A mixer's shaft runs in a bearing block outside each end plate, and each block needs a seat. Two vertical gussets, 488 mm apart inside, stand 290 mm out from the plate.

From the plate's outer face and the shaft's axis: the block's centre is 228 mm out, its foot is 410 × 120 mm with two M24 bolts 350 mm apart, and the seat's top lies 127 mm below the axis. The shaft seal ends 107 mm out, and any powder that leaks from it must fall clear of the block and its seat.

At the drive end the block brings 6 kN of weight. A torque plate 280 mm wide also hangs from the seat's underside, flush with the gussets' outer edges, so the seat passes 7.6 kN m to the gussets at each start. Both ends should be alike. Sixty a year.

This is a plain plate of stainless 304, 488 × 160 × 20 mm, laser-cut and welded between the gussets. It starts 130 mm from the end plate, which leaves an open drop beyond the seal's end, and runs out flush with the gussets at 290 mm. The foot, from 168 to 288 mm, is fully supported.

Starting torque sets the thickness. The more loaded gusset takes 7.6 / 0.488 = 15.6 kN from it, plus 3 kN of weight. The torque plate's edge is 104 mm in from the gusset, so the moment there is 18.6 × 0.104 = 1.9 kN m. On the full width's 160 × 20²/6 = 10,670 mm³ that is about 180 MPa, below the 205 MPa yield. A 15 mm plate would yield. The torque plate pulls at the outer edge, so how well the full width shares the load is to be tested.

The two bolt holes are 26 mm, cut with the outline.

CAD program (OpenSCAD, mm):

```openscad
// Shelf. Origin on the end plate's outer face, 147 mm straight below the shaft's axis,
// level with the shelf's underside; y points away from the plate, z up.

$fn = 96;

SIDES = [-1, 1];
CLEAR = 26;  // M24
GUSSET_X = 244;  // inner face
GUSSET_OUT = 290;  // depth
SHELF_FROM = 130;  // leakage falls behind the shelf
SHELF_T = 20;
BLOCK_OUT = 228;
BLOCK_BOLTS = 350;
eps = 0.1;

difference() {
    translate([-GUSSET_X, SHELF_FROM, 0])
        cube([2 * GUSSET_X, GUSSET_OUT - SHELF_FROM, SHELF_T]);
    for (s = SIDES)  // SN 522 foot
        translate([s * BLOCK_BOLTS / 2, BLOCK_OUT, -eps])
            cylinder(h = SHELF_T + 2 * eps, d = CLEAR);
}
```
